A caster hangs under a 10 mm steel pad that reaches sideways to an upright suspension plate. The pad's neck, 40 wide at its narrowest, runs at 45 degrees and would bend too much alone; this part stiffens it. Take the caster's swivel axis at the pad's top as datum. The upright plate's face is 76 to the side, the pad meets it from 72 to 128 behind, and the plate's top edge is 36 up. Four M8 caster screws enter the pad from below on a 64 square. In a braked stop the wheel pushes up with 1.8 kN, and its contact point may lie 22 from the axis in any direction. 600 a year, left and right alike.

At the neck's narrowest place, 105 from the axis, the moment is 1.8 kN x (105 + 22) mm = 229 N m. The bare pad would see about 340 MPa, well past the yield of S235. A 12 x 30 flat bar standing on it brings that down to about 55.

The bar follows the neck at 45 degrees, midway between two caster screws. It starts beyond the swivel axis and runs to the upright plate, 141 along its middle, so that the load passes into both pieces. At 30 high it ends 6 below the plate's edge, which leaves room for the weld.

Stock bar needs only two saw cuts, one square and one mitred at 45 degrees to lie flat on the plate. Turned over, the same piece fits the other side. It is welded and powder coated with the assembly.

CAD program (CadQuery, mm):

```python
"""Rocker rib. Flat bar along x, mitred where it meets the rocker, which is the upright suspension plate.

The origin is the middle of the square end, at half the bar's height. In place it lies 24 from the swivel axis, away from the plate, 8 behind the axis and 15 above the pad; x then runs at 45 degrees, rearward and toward the plate.
"""

from math import sqrt
import cadquery as cq

ROCKER_X = 278
ROCKER_T = 20
FRONT_CASTER = (192, -342)
PAD_REACH = ROCKER_X - ROCKER_T / 2 - FRONT_CASTER[0]
TOE_RIB = (12, 30)
TOE_RIB_START = (-24, 8)
TOE_RIB_L = (PAD_REACH - TOE_RIB_START[0]) * sqrt(2)

half = TOE_RIB[0] / 2
result = (
    cq.Workplane("XY")
    .polyline([(0, -half), (TOE_RIB_L - half, -half), (TOE_RIB_L + half, half), (0, half)])
    .close()
    .extrude(TOE_RIB[1] / 2, both=True)
)
```
